The upper half of a toy quadcopter's folding arm holds a motor and must click at both ends of a 106° swing. Heights are from the floor, x from the upright fold axis toward the rotor axis at x = 16. The root turns in a socket of 5.1 mm radius, under a cap at 21.5, on a boss 3.5 mm across at 16.3 and 3.6 at 21.3. Under the root, at 225° from x, the socket's groove has its floor at 12.9 and ridges up to 14 with crests at radius 4.48. The lower half meets this one at 17.8; it is 6.8 wide, with a pod of 4.3 mm radius, an oblong post 3.2 x 1.6 x 1.6 at (8, -1.4), and a springy loop of 4.35 mm inner radius round the pod's far end, its bar's underside at 18.8. Its root turns on a post that ends at 15.7, and has a floor at 15.8, open from 180° to 270° outside a radius of 3.3 mm. The motor is 6 x 15 mm, goes in from below with its front at 24.8, and needs air. Two 0.5 mm leads pass the pivot. A thumb puts 20 N sideways on the pod. 800,000 a year, no slides in the tool.

At this number the click must not cost extra parts, so I mould its spring into the arm, in ABS. A tongue hangs from the root's roof, which is 1.7 mm thick to carry it. It narrows to 2.1 mm at the tip and thins from 1.1 to 0.9 mm, which spreads the bending. Its nose reaches a radius of 5.08, so a crest pushes it in by 0.6 mm.

The motor seat is 6.1 mm wide with four crush ribs, 5.8 mm over their tips. They grip cans of slightly different size. A 1 mm top plate stops the motor, and four windows about 3 mm wide cool it. They are open at the top, so the tool forms them without slides.

The arm is a channel with 1 mm walls. A sleeve round 270° of the pivot keeps the leads off the boss. A slot takes the oblong post, and a nub standing 0.3 mm past the loop's inner face holds the lower half on.

The part in build123d (millimetres):

```python
"""Arm."""

import functools
import math
from build123d import *

ARM_L = 16                  # fold axis to its rotor axis
CORNERS = {"rear left": 45, "rear right": 135, "front right": 225, "front left": 315}
WALL = 1.0
DRAFT = 0.7
SLOPE = math.tan(math.radians(DRAFT))
PLAY = 0.1                  # a side, in running fits
LEAD_IN = 0.3
FILLET = 0.3                # inside corners
BELLY_Z = 11.9
CAP_Z = 21.5
POST_TOP = 15.7
JOURNAL_D, JOURNAL_Z = 3.5, 16                  # the boss's width, and the height from which its draft is reckoned
GROOVE_Z = BELLY_Z + WALL
DETENT_AT, TONGUE_ARC, TONGUE_Z = 225, 112, 14.15       # the drum is open over this arc, degrees
TONGUE_R, TONGUE_W, TONGUE_T = (3.95, 4.8), (5.9, 2.1), (1.1, 0.9)     # outer face, width and thickness, at the root's top and at the tip
NOSE_R, NOSE_W, NOSE_ROUND, NOSE_FLANK = 5.08, 1.6, 0.3, 50
TONGUE_FILLET = 0.85
ARM_W, ARM_ROUND = 6.8, 2.3
ARM_SEAM = 17.8
ARM_TOP = 20.8
ROOT_R = 5.0
ROOT_WALL = 1.1
ROOT_TOP = CAP_Z - 2 * PLAY
ROOF_Z = 19.6                                   # the root's roof is thick, as it carries the tongue
ROOT_BORE = JOURNAL_D + 2 * SLOPE * (ROOT_TOP - JOURNAL_Z) + 2 * PLAY
SLOT_FROM, SLOT_TOP = 86, 19.3                  # the leads leave the root from this angle on, below this height
SLEEVE_R, SLEEVE_ARC = 2.9, 270                 # a sleeve from roof to floor keeps the leads out of the pivot
KEY_AT, KEY_D, KEY_RUN, KEY_H = (8, -1.4), 1.6, 1.6, 1.6        # oblong key between the halves
SPINE_X, SPINE_Y = (2.9, 8), (-1.2, -0.1)     # rib from the root into each half of the arm
POD_R, POD_TOP, POD_TOP_R, POD_ROUND = 4.3, 25.8, 4.0, 0.9
SHAFT_HOLE = 3
WINDOW_W, WINDOW_Z, WINDOW_R, WINDOW_ROUND = 3.1, 21.7, 2.7, 1.0
BEVEL_R, BEVEL_ANGLE = 3.45, 35                 # from here out, a window's border is bevelled
LOOP_Z = 18.8
NUB_ANGLE = 28
BARB = 0.3
CAN_D = 6
MOTOR_Z = POD_TOP - WALL
SEAT_D, RIB_R = 5.8, 0.5                        # over the sharp tips of the crush ribs
POD = Pos(ARM_L, 0, 0)
DETENT = Rot(0, 0, DETENT_AT)


def turned(profile, start=0, arc=360, rounded=()):
    """A revolve about z of the closed profile (r, z), from the angle start. rounded: the corners that have a fillet."""
    with BuildPart() as ring:
        with BuildSketch(Plane.XZ.rotated((0, 0, start))) as section:
            with BuildLine():
                Polyline(*profile, close=True)
            make_face()
            for k in rounded:
                fillet(section.vertices().sort_by_distance(profile[k])[0], FILLET)
        revolve(axis=Axis.Z, revolution_arc=arc)
    return ring.part


def post(d, root, tip, round_tip=False):
    """A round post or core pin, d across at its tip, with draft toward its root."""
    return turned([(0, root), (d / 2 + SLOPE * abs(tip - root), root), (d / 2, tip), (0, tip)], rounded=[2] if round_tip else [])


def slab(x0, x1, y0, y1, root, tip, draft=DRAFT):
    """A rib or a blade of the mould, of this plan at its root, with draft toward its tip."""
    with BuildPart() as rib:
        with BuildSketch(Plane.XY.offset(root)):
            with Locations(((x0 + x1) / 2, (y0 + y1) / 2)):
                Rectangle(abs(x1 - x0), abs(y1 - y0))
        extrude(amount=tip - root, taper=draft)
    return rib.part


def beam(half, face, edge, length=ARM_L):
    """Half of the arm's section, from its seam to the height face, run along x."""
    lean = SLOPE * abs(face - ARM_SEAM)
    with BuildPart() as bar:
        with BuildSketch(Plane.YZ) as section:
            with BuildLine():
                Polyline((-half, ARM_SEAM), (half, ARM_SEAM), (half - lean, face), (lean - half, face), close=True)
            make_face()
            fillet(section.vertices().filter_by(lambda v: abs(v.Y - face) < 0.01), edge)
        extrude(amount=length)
    return bar.part


def root_drum(inset, face, round_face=False):
    r = ROOT_R - inset
    return turned([(0, ARM_SEAM), (r, ARM_SEAM), (r - SLOPE * abs(face - ARM_SEAM), face), (0, face)], rounded=[2] if round_face else [])


def key(grow, root, tip, draft, lead_in=0.0):
    """The key that locates the halves of the arm; grown, its hole or its post."""
    with BuildPart() as peg:
        with BuildSketch(Plane.XY.offset(root)):
            with Locations(KEY_AT):
                SlotCenterToCenter(KEY_RUN, KEY_D + grow)
        extrude(amount=tip - root, taper=draft)
        if lead_in:
            chamfer(peg.edges().group_by(Axis.Z)[-1], lead_in)
    return peg.part


def motor_windows():
    """Four windows in the cage, open to the top, through which the can is cooled."""
    with BuildPart() as window:
        with BuildSketch(Plane.YZ.offset(WINDOW_R)) as outline:
            with Locations((0, WINDOW_Z)):
                Trapezoid(WINDOW_W - 0.2, POD_TOP + WALL - WINDOW_Z, 92, align=(Align.CENTER, Align.MIN))
            fillet(outline.vertices().group_by(Axis.Y)[0], WINDOW_ROUND)
        extrude(amount=BEVEL_R - WINDOW_R)
        extrude(window.faces().sort_by(Axis.X)[-1], amount=WALL, taper=-BEVEL_ANGLE)
    return [POD * Rot(0, 0, angle) * window.part for angle in CORNERS.values()]


def tongue_face(z):
    """How far the outer face of the detent's tongue lies from the fold axis; it leans out toward its tip."""
    return TONGUE_R[0] + (TONGUE_R[1] - TONGUE_R[0]) * (ROOT_TOP - z) / (ROOT_TOP - TONGUE_Z)


def beyond_tongue(half):
    """What lies outside the tongue's face, up to half to either side of +x."""
    with BuildPart() as room:
        with BuildSketch(Plane.XZ):
            Polygon((TONGUE_R[1], TONGUE_Z), (ROOT_R + WALL, TONGUE_Z), (ROOT_R + 2 * WALL, ROOT_TOP), (TONGUE_R[0], ROOT_TOP), align=None)
        extrude(amount=half, both=True)
    return room.part


def tongue_outline():
    """The tongue's tapered width, run along +x."""
    with BuildPart() as wedge:
        with BuildSketch(Plane.YZ):
            Polygon((-TONGUE_W[1] / 2, TONGUE_Z), (TONGUE_W[1] / 2, TONGUE_Z), (TONGUE_W[0] / 2, ROOT_TOP), (-TONGUE_W[0] / 2, ROOT_TOP), align=None)
        extrude(amount=ROOT_R + 2 * WALL)
    return wedge.part


def tongue():
    """The detent's spring, with its nose on +x."""
    back = TONGUE_R[1] - TONGUE_T[1]
    root, flank = (tongue_face(ROOF_Z) - TONGUE_T[0], ROOF_Z), math.radians(NOSE_FLANK)
    apex = NOSE_R + NOSE_ROUND * (1 / math.cos(flank) - 1)
    shoulder = apex - NOSE_W / 2 * math.tan(flank)
    with BuildPart() as spring:
        with BuildSketch(Plane.XZ) as side:
            Polygon((back, TONGUE_Z), (TONGUE_R[1], TONGUE_Z), (TONGUE_R[0], ROOT_TOP), (root[0] - WALL, ROOT_TOP), (root[0] - WALL, ROOF_Z), root, align=None)
            fillet(side.vertices().sort_by_distance(root)[0], TONGUE_FILLET)
        extrude(amount=TONGUE_W[0], both=True)
        add(tongue_outline(), mode=Mode.INTERSECT)
        with BuildSketch(Plane.XY.offset(TONGUE_Z)) as nose:
            Polygon((back, -NOSE_W / 2), (shoulder, -NOSE_W / 2), (apex, 0), (shoulder, NOSE_W / 2), (back, NOSE_W / 2), align=None)
            fillet(nose.vertices().sort_by(Axis.X)[-1], NOSE_ROUND)
        extrude(amount=GROOVE_Z + 1.5 * PLAY - TONGUE_Z)
    return spring.part


@functools.cache
def arm_room():
    """All that is hollow in the arm: root, channel and motor seat."""
    with BuildPart() as rib:
        with BuildSketch(Plane.XY.offset(ARM_SEAM + LEAD_IN)):
            RegularPolygon(RIB_R, 3, rotation=180)
        extrude(amount=MOTOR_Z - ARM_SEAM - LEAD_IN)
        chamfer(rib.edges().group_by(Axis.Z)[0], RIB_R / 3)
    with BuildPart() as seat:       # for a 6 mm can; the straight ribs grip it, and only the mouth has draft
        bore, straight = (CAN_D + PLAY) / 2, WINDOW_Z - WALL
        add(turned([(0, ARM_SEAM), (bore + 2 * PLAY, ARM_SEAM), (bore + SLOPE * (straight - ARM_SEAM), ARM_SEAM + LEAD_IN), (bore, straight), (bore, MOTOR_Z), (0, MOTOR_Z)]))
        with PolarLocations(SEAT_D / 2 + RIB_R, 4):
            add(rib.part, mode=Mode.SUBTRACT)
        add(post(SHAFT_HOLE, MOTOR_Z, POD_TOP))
    with BuildPart() as room:
        add(beam(ARM_W / 2 - WALL, ARM_TOP - WALL, ARM_ROUND - WALL))
        with Locations(POD):
            add(post(2 * (POD_R - 3 * PLAY), ARM_TOP, ARM_SEAM), mode=Mode.SUBTRACT)
            add(seat.part)
        add(root_drum(ROOT_WALL, ROOF_Z, round_face=True))
        for start, arc, top in ((SLOT_FROM, DETENT_AT - SLOT_FROM, SLOT_TOP), (DETENT_AT - TONGUE_ARC / 2, TONGUE_ARC, ROOF_Z)):
            add(turned([(0, ARM_SEAM), (ROOT_R + WALL, ARM_SEAM), (ROOT_R + WALL - PLAY, top), (0, top)], start, arc))
        with Locations(DETENT):
            add(beyond_tongue(ROOT_R), mode=Mode.SUBTRACT)
        add(post(ROOT_BORE, ROOF_Z, ROOT_TOP))
        add(slab(SLEEVE_R - WALL / 2, SPINE_X[1], *SPINE_Y, ROOT_TOP, ARM_SEAM), mode=Mode.SUBTRACT)
        add(key(2 * WALL, ARM_SEAM, ARM_TOP, -DRAFT), mode=Mode.SUBTRACT)
        add(key(1.5 * PLAY, ARM_SEAM, ARM_SEAM + KEY_H + 1.5 * PLAY, DRAFT))
    return room.part


with BuildPart() as cage:
    add(turned([(0, ARM_SEAM), (POD_R, ARM_SEAM), (POD_TOP_R, POD_TOP), (0, POD_TOP)]))
    fillet(cage.edges().sort_by(Axis.Z)[-1], POD_ROUND)
    # The nub for the cover's loop, which drops over it with play
    tip, top = POD_R + PLAY / 2 + BARB, LOOP_Z - PLAY
    add(turned([(POD_R - WALL / 2, ARM_SEAM), (POD_R - PLAY, ARM_SEAM), (tip, top - 2 * PLAY), (tip, top), (POD_R - WALL / 2, top)], -NUB_ANGLE / 2, NUB_ANGLE))
roof, end = ROOT_TOP - WALL, POST_TOP + 2 * PLAY
bore = [(ROOT_BORE / 2 + SLOPE * (ROOT_TOP - z), z) for z in (roof, end)]
sleeve = turned([*bore, (SLEEVE_R, end), (SLEEVE_R + SLOPE * (roof - end), roof)], DETENT_AT - 180 - SLEEVE_ARC / 2, SLEEVE_ARC)
with BuildPart() as arm:
    add(root_drum(0, ROOT_TOP))
    add(beam(ARM_W / 2, ARM_TOP, ARM_ROUND))
    with Locations(POD):
        add(cage.part)
    add(arm_room(), mode=Mode.SUBTRACT)
    add(motor_windows(), mode=Mode.SUBTRACT)
    add(sleeve)
    with Locations(DETENT):
        add(beyond_tongue(ROOT_R), mode=Mode.SUBTRACT)
        add(tongue())

result = arm.part
```
